A depth camera looks down at the floor from inside the nose of an autonomous scrubbing robot. This part closes the opening in front of it.
- Seat: a flat recess in the nose, 104 x 42 mm with corners of 9 mm radius, tilted down by 42 degrees.
- Opening in the middle of the seat: 92 x 27 mm, measured on the seat. It is cut level through the tilted wall, 20 mm high with corners of 6 mm as seen from straight ahead.
- The camera stands behind the opening and must see through its full width, while people outside should see only a dark pane.
- Cleaners wipe it, and may press on it with a thumb (50 N).
- Spray must stay out, and no fastener may show.
- 300 a year.

The camera needs a clear, flat pane, and the eye a dark one: dark acrylic sheet serves both, though the camera's view through the tint has to be tested. Laser cutting gives the finished outline, and no tool is needed.

The pane measures 100 x 38 mm with 7 mm corners, which leaves an even 2 mm gap to the recess for the scatter of the formed nose. It overlaps the opening by 4 mm at the ends and 5.5 mm above and below. That is the land for the adhesive, which holds the pane, seals out spray and shows no screws.

A thickness of 2 mm is enough over an opening only 27 mm high. The thumb's 50 N bends it with about 340 N mm; if 40 mm of its length share that, the stress is about 13 MPa, low for acrylic.

The model, in build123d:

```python
"""Window."""

from build123d import *

WINDOW_DISH = (0, -534, 1079, 0, -42), (104, 42, 9, 18)
WINDOW_T = 2


def block(w, h, z0, z1, r=0, at=(0, 0), mode=Mode.ADD, on=Location()):
    """A block, or a pocket, w by h with its upright corners rounded."""
    with BuildSketch(Plane(on * Pos(*at, z0))) as plan:
        RectangleRounded(w, h, r) if r else Rectangle(w, h)
    extrude(plan.sketch, z1 - z0, mode=mode)


w, h, r, _ = WINDOW_DISH[1]
with BuildPart() as part:
    block(w - 4, h - 4, 0, WINDOW_T, r - 2)

result = part.part
```
